Under a shelf of 4 mm plate, this part takes the weight of a stirred glue tank and passes it to two steel rails, whose facing sides are 180 mm apart. The tank's 36 mm threaded neck comes down midway between them, and a nut 50 mm across flats draws it tight from below. Four M6 screws, 12 mm long, on a 60 mm square about the neck hold the shelf plate down and can be reached only from above. The full tank with its drive weighs about 23 kg. Someone may also push its motor with 200 N, 705 mm above the shelf's top, in any direction. The plant builds 120 of these a year.

The push decides the thickness, not the weight. Towards a rail, 200 N at about 714 mm above the bearer's middle gives 143 N m, and half of that bends each side of the neck. There the 36.5 mm hole leaves 43.5 mm of an 80 mm wide plate. At 10 mm thick that is 725 mm³, so 71,400 / 725 = 98 MPa, without counting the shelf. S235 yields at 235 MPa.

Ten millimetres also gives the M6 screws a full thread. They can't have nuts, so the four holes are tapped in the plate; about 8 mm of each screw reaches into it.

The blank is a 180 x 80 mm rectangle that fits between the rails and is welded at both ends. It is laser-cut with its holes, and 80 mm leaves the tank nut a seat all round. The neck has half a millimetre of play, so it drops in without forcing.

CAD program (build123d, mm):

```python
"""Tank bearer."""

from build123d import *

CUT = Mode.SUBTRACT
TUBE = 20
SHELF_L = 220
BEARER_W, BEARER_T, SEAT_HOLES = 80, 10, 60


def square(pitch, other=None):
    return [(i * pitch / 2, j * (other or pitch) / 2) for i in (-1, 1) for j in (-1, 1)]


def circles(d, points):
    with Locations(*points):
        Circle(d / 2, mode=CUT)


with BuildPart() as bearer:
    with BuildSketch():
        Rectangle(SHELF_L - 2 * TUBE, BEARER_W)
        circles(36.5, [(0, 0)])
        circles(6, square(SEAT_HOLES))
    extrude(amount=BEARER_T)

result = bearer.part
```
